Needed 20,000 times a year, this lid seals a robotic mower's electronics tub against splashes and carries the controls, under a console floor that drifts 10 mm sideways at z 216. From the ground under the middle (x right as seen from the nose, y to the tail, z up), the tub's rim lies at z 120, x ±120 from y −105 to 205, narrowing to ±48 between y −150 and −230, with a 5 mm sponge cord outside it. A 20 mm knob spindle with a 5 mm click ball 25 mm behind it rises at (0, −38) from a 91 mm drum head that reaches z 190, and z 191.7 at its 23 mm neck round the spindle; a stop lever turns on a 4 mm cross pin at y 104, z 210.2, with a 10 mm spring at (0, 155). Below hang a display 80 × 36 at (0, 34), z 194.5, holes 75 × 31, a keypad board 122 × 72 at (0, 91), top z 195.5, with five keys 16 mm apart on y 78, and a board 32 × 32 at (89, 171), top z 135.6. A glued pane 74 × 26 × 1 over the display, a silicone key mat and a 14 mm vent patch at (−100, 45) close the lid's openings.

The lid has to be tight, flat and accurate around display, keys and spindle. PC-ABS shrinks little and evenly, and injection moulding forms every mount in one shot, with 3.5 mm walls.

Only the middle rises to a deck at z 206, where the controls need height. The rest stays at z 150, and gussets tie the two levels together. The deck leaves 10 mm under the moving console floor for the lever's lugs.

A flange presses the sponge cord, and a 3 mm spigot centres the lid in the tub. Fourteen screws hold it, all outside the cord. The boards hang on blind bosses, so none of their screws pierces the deck.

The spindle's collar rises to z 209.6 and holds an O-ring; next to it is the pocket for the click ball and its spring. The lever's pin is tight in the lugs at 3.96 mm, so wear stays in the lever. Seven shallow ticks round the knob show the setting.

CAD program (CadQuery, mm):

```python
"""Upper chassis."""

import math
import cadquery as cq

SIDES = (1, -1)
CUT_Y = -38
CUT_TRAVEL = 15
HULL = 3.5
STOUT = 4
DRAFT, PIN_DRAFT, COVE = 1, 0.6, 1.5  # and the radius of the inside corners between walls
BIG, MEDIUM, SMALL, TINY = (4.2, 16), (3.5, 13), (2.9, 9.5), (2.2, 6.5)  # thread-forming screws
PILOTS = {BIG: 3.3, MEDIUM: 2.8, SMALL: 2.3, TINY: 1.8}
PIN_PRESS = 3.96
NOSE_MAGNET_AT = (0, -196)
HINGE_X = 32
PIVOT_Y = 104
SPRING_ROOM = 21
TAPPET_AT = (0, 155)
LEVER_Z = 210.2
RIM_Z = 120
TUB = [(120, 205, 30), (120, -105, 30), (48, -150, 25), (48, -230, 20)]
RIM_W = 8.5
GATE_PAD_Y = 15
RIM_SCREWS = [(s * x, y) for x, y in ((42, 216.5), (131.5, 168), (131.5, 52), (131.5, -22), (131.3, -90), (74, -147.5), (59.5, -205)) for s in SIDES]
SHOULDER_Z, DECK_Z, DECK = 150, 206, [(82, 191, 50), (82, -91, 24)]  # upper chassis
DISPLAY_Y = 34
DISPLAY_HOLES = (75, 31)
DISPLAY_Z = 194.5
PANE = (74, 26, 1)
KEYS, KEY_Y, KEY_D, VENT_AT = (-32, -16, 0, 16, 32), 78, 9, (-100, 45)
BOARD_T = 1.6
KEYPAD_BOARD = ((122, 72), (0, 91), 193.9, [*((x, y) for x in (40, 0, -40) for y in (-29, 3)), (24, 30), (-24, 30)])
SENSOR_BOARD = ((76, 36), NOSE_MAGNET_AT, 134, [(s * 32, y) for y in (12, -12) for s in SIDES])
TAIL_BOARD = ((32, 32), (89, 171), SENSOR_BOARD[2], [(-11, 11), (0, 11), (11, -11)])  # it fits one way only
LEAD = 36
COLLAR_Z = (192, 209.6)
KNOB_SPINDLE = 20
KNOB_R = 30
DETENT_R = 25
DETENT_BALL = 5
DETENT_FLOOR = 194
CLICKS = 7
O_RING = 2.5
BUTTON_SPRING = (0.7, 10, 7, 31, SPRING_ROOM)  # under the stop lever: wire, outside, active coils, free length, fitted length
KNOB_SWING = 360 * CUT_TRAVEL / LEAD


def tan(degrees):
    return math.tan(math.radians(degrees))


def whole(half):
    """A symmetric outline from its right half."""
    return [*half, *((-c[0], *c[1:]) for c in reversed(half))]


def oblong(w, l, r=0, at=(0, 0)):
    return [(at[0] + i * w / 2, at[1] + j * l / 2, r) for i, j in ((1, 1), (-1, 1), (-1, -1), (1, -1))]


def corners_of(size, at=(0, 0)):
    return [c[:2] for c in oblong(*size, at=at)]


def outline(corners, inset=0, z=0):
    """A closed outline through corners (x, y) or (x, y, radius), drawn in by inset."""
    points = [cq.Vector(c[0], c[1], z) for c in corners]
    sense = math.copysign(1, sum(a.x * b.y - b.x * a.y for a, b in zip(points, points[1:] + points[:1])))
    runs = []
    for k, p in enumerate(points):
        u, v = (p - points[k - 1]).normalized(), (points[(k + 1) % len(points)] - p).normalized()
        p = p + cq.Vector(-u.y - v.y, u.x + v.x, 0) * (sense * inset / (1 + u.dot(v)))
        if len(corners[k]) > 2 and corners[k][2]:
            r = max(corners[k][2] - inset * sense * math.copysign(1, u.cross(v).z), 0.2)
            half = math.acos(u.dot(v)) / 2
            runs.append([p - u * (r * math.tan(half)), p + (v - u).normalized() * (r * (1 / math.cos(half) - 1)), p + v * (r * math.tan(half))])
        else:
            runs.append([p])
    edges = []
    for run, following in zip(runs, runs[1:] + runs[:1]):
        if len(run) > 1:
            edges.append(cq.Edge.makeThreePointArc(*run))
        edges.append(cq.Edge.makeLine(run[-1], following[0]))
    return cq.Wire.assembleEdges(edges)


def prism(corners, z0, z1, draft=DRAFT, inset=0, edge=0):
    """A drafted block: the outline holds at z0 and draws in toward z1, where its edge may be rounded."""
    wires = [outline(corners, inset, z0), outline(corners, inset + abs(z1 - z0) * tan(draft), z1)]
    block = cq.Workplane(obj=cq.Solid.makeLoft(wires, True))
    return block.edges(">Z" if z1 > z0 else "<Z").fillet(edge) if edge else block


def placed(places, part):
    """Copies of a part at all the places on a workplane's stack."""
    return places.eachpoint(lambda loc: part.val().moved(loc), True)


def post(points, d, z0, z1, draft=DRAFT):
    """Round bosses or core pins: d holds at z0 and draws in toward z1."""
    height, foot, way = abs(z1 - z0), cq.Vector(0, 0, z0), cq.Vector(0, 0, z1 - z0)
    if draft:
        pin = cq.Solid.makeCone(d / 2, d / 2 - height * tan(draft), height, foot, way)
    else:
        pin = cq.Solid.makeCylinder(d / 2, height, foot, way)
    return placed(cq.Workplane("XY").pushPoints(points), cq.Workplane(obj=pin))


def rib(a, b, t, z0, z1, draft=PIN_DRAFT):
    """A rib from a to b, t thick at its root z0."""
    n = cq.Vector(a[1] - b[1], b[0] - a[0], 0).normalized() * (t / 2)
    return prism([(a[0] + n.x, a[1] + n.y), (a[0] - n.x, a[1] - n.y), (b[0] - n.x, b[1] - n.y), (b[0] + n.x, b[1] + n.y)], z0, z1, draft)


def gusset(r0, r1, t, z0, z1):
    """A radial rib whose edge falls from z1 at r0 to its root z0 at r1."""
    return (
        cq.Workplane("XZ", origin=(0, t, 0))
        .polyline([(r0, z0), (r1, z0), (r1 - 0.03, z0 + 1), (r0 + 1, z1), (r0 + 0.2, z1)])
        .close()
        .extrude(2 * t)
        .intersect(rib((0, 0), (200, 0), t, z0 - 1, z1 + 1))
    )


def pilot(points, screw, z0, z1):
    """The cored holes in which thread-forming screws cut their thread."""
    return post(points, PILOTS[screw], z0, z1, PIN_DRAFT)


def clearance(points, screw, z0, z1, draft=0):
    return post(points, screw[0] + 0.5, z0, z1, draft)


def inside_corners(part, z):
    """The hollow edges round the walls that stand on this level."""
    floors = part.faces("+Z").filter(lambda f: abs(f.Center().z - z) < 0.01).vals()
    return part.newObject([edge for floor in floors for wire in floor.innerWires() for edge in wire.Edges()])


def board_screws(board):
    return [(board[1][0] + x, board[1][1] + y) for x, y in board[3]]


def spring_seat(at, z):
    return post([at], BUTTON_SPRING[1] + 4, z, z + 4).cut(post([at], BUTTON_SPRING[1] + 0.6, z, z + 4, -DRAFT))


def lid_body(wall=0):
    """The upper chassis over its flange, or with wall the room under it."""
    shoulder = prism(whole(TUB), RIM_Z - wall * 2, SHOULDER_Z - wall, 4, STOUT + 0.2 + 0.86 * wall, 5 - wall)
    deck = prism(whole(DECK), SHOULDER_Z - 2 * HULL, DECK_Z - wall, 2, wall - (DECK_Z - SHOULDER_Z + 2 * HULL) * tan(2), 4.5 - wall)
    return shoulder.union(deck)


tub, under, knob, detent = whole(TUB), DECK_Z - HULL, (0, CUT_Y), (0, CUT_Y + DETENT_R)
lid = (
    prism(tub, RIM_Z, RIM_Z + HULL, DRAFT, -RIM_W)
    # lugs, and a pad for the gate
    .union(post(RIM_SCREWS, 10, RIM_Z, RIM_Z + HULL))
    .union(prism(oblong(10, 14, 2, (max(RIM_SCREWS)[0], GATE_PAD_Y)), RIM_Z, RIM_Z + HULL))
    .union(prism(tub, RIM_Z, RIM_Z - 3, 3, STOUT + 0.4))  # spigot into the tub
    .union(lid_body())
)
lid = inside_corners(lid, RIM_Z + HULL).fillet(COVE)
lid = inside_corners(lid, SHOULDER_Z).fillet(1)
lid = lid.cut(lid_body(HULL))

# gussets round the tower, and ribs under the shoulder
gussets = gusset(DECK[0][0], 106, 2.2, SHOULDER_Z - 1, SHOULDER_Z + 34).mirror("YZ", union=True)
nose_rib = rib((0, -96), (0, -170), 2.2, SHOULDER_Z - HULL + 1, SHOULDER_Z - 13)
side_ribs = rib((84, 0), (112, 0), 2.2, SHOULDER_Z - HULL + 1, SHOULDER_Z - 13).mirror("YZ", union=True)
lid = (
    lid.union(placed(cq.Workplane("XY").pushPoints([(0, y) for y in (-45, 15, 75, 135)]), gussets))
    .union(placed(cq.Workplane("XY").pushPoints([(x, 0) for x in (-24, 0, 24)]), nose_rib))
    .union(placed(cq.Workplane("XY").pushPoints([(0, y) for y in (-75, -15, 105)]), side_ribs))
)

# over the deck: the stop lever's lugs and spring pocket, the knob's collar and the detent's pocket
for s in SIDES:
    lid = lid.union(prism(oblong(4, 11, at=(s * (HINGE_X + 2.05), PIVOT_Y)), DECK_Z - 1, LEVER_Z + 3.7, PIN_DRAFT))
lid = lid.union(spring_seat(TAPPET_AT, DECK_Z))
pin = cq.Workplane("YZ", origin=(-HINGE_X - 5, PIVOT_Y, LEVER_Z)).circle(PIN_PRESS / 2).extrude(2 * (HINGE_X + 5))
lid = lid.cut(pin)  # the pin is tight here, so that only the lever wears
lid = (
    lid.union(post([knob], KNOB_SPINDLE + 9, DECK_Z, COLLAR_Z[1]))
    .union(post([knob], KNOB_SPINDLE + 5.4, under, COLLAR_Z[0]))
    .union(post([detent], DETENT_BALL + 4.6, DECK_Z, COLLAR_Z[1]))
    .union(post([detent], DETENT_BALL + 4.6, under, DETENT_FLOOR - 2))
    .cut(post([knob], KNOB_SPINDLE + 0.3, COLLAR_Z[1] - O_RING - 0.2, COLLAR_Z[0] - 1, -PIN_DRAFT))
    .cut(post([knob], KNOB_SPINDLE + 4.1, COLLAR_Z[1], COLLAR_Z[1] - O_RING - 0.2, PIN_DRAFT))
    .cut(post([detent], DETENT_BALL + 0.3, COLLAR_Z[1], DETENT_FLOOR, PIN_DRAFT))
)
ticks = cq.Workplane("XY", origin=(*knob, 0)).polarArray(KNOB_R + 2, 90 - KNOB_SWING, 2 * KNOB_SWING, CLICKS)
lid = lid.cut(placed(ticks, rib((0, 0), (5, 0), 1.4, DECK_Z, DECK_Z - 0.5, 10)))

# display window, keys and vent
lid = (
    lid.cut(prism(oblong(PANE[0] + 0.4, PANE[1] + 0.4, 3, (0, DISPLAY_Y)), DECK_Z, DECK_Z - PANE[2]))
    .cut(prism(oblong(PANE[0] - 8, PANE[1] - 8, 1, (0, DISPLAY_Y)), DECK_Z, under - 1))
    .cut(post([(x, KEY_Y) for x in KEYS], KEY_D + 1, DECK_Z, under - 1))
    .cut(post([VENT_AT], 5, SHOULDER_Z, SHOULDER_Z - HULL - 1))
)

# bosses under the shoulder and the deck
keypad, tail = KEYPAD_BOARD[2] + BOARD_T, TAIL_BOARD[2] + BOARD_T
display_screws = corners_of(DISPLAY_HOLES, (0, DISPLAY_Y))
lid = (
    lid.union(post(board_screws(TAIL_BOARD), 6.2, tail, SHOULDER_Z - HULL, -DRAFT))
    .cut(pilot(board_screws(TAIL_BOARD), SMALL, tail, SHOULDER_Z - HULL))
    .union(post(display_screws, 4.8, DISPLAY_Z, under, -DRAFT))
    .union(post(board_screws(KEYPAD_BOARD), 6.2, keypad, under, -DRAFT))
    .cut(pilot(display_screws, TINY, DISPLAY_Z, under))
    .cut(pilot(board_screws(KEYPAD_BOARD), SMALL, keypad, under + 1.5))
    .cut(clearance(RIM_SCREWS, BIG, RIM_Z, RIM_Z + HULL))
)

result = lid
```
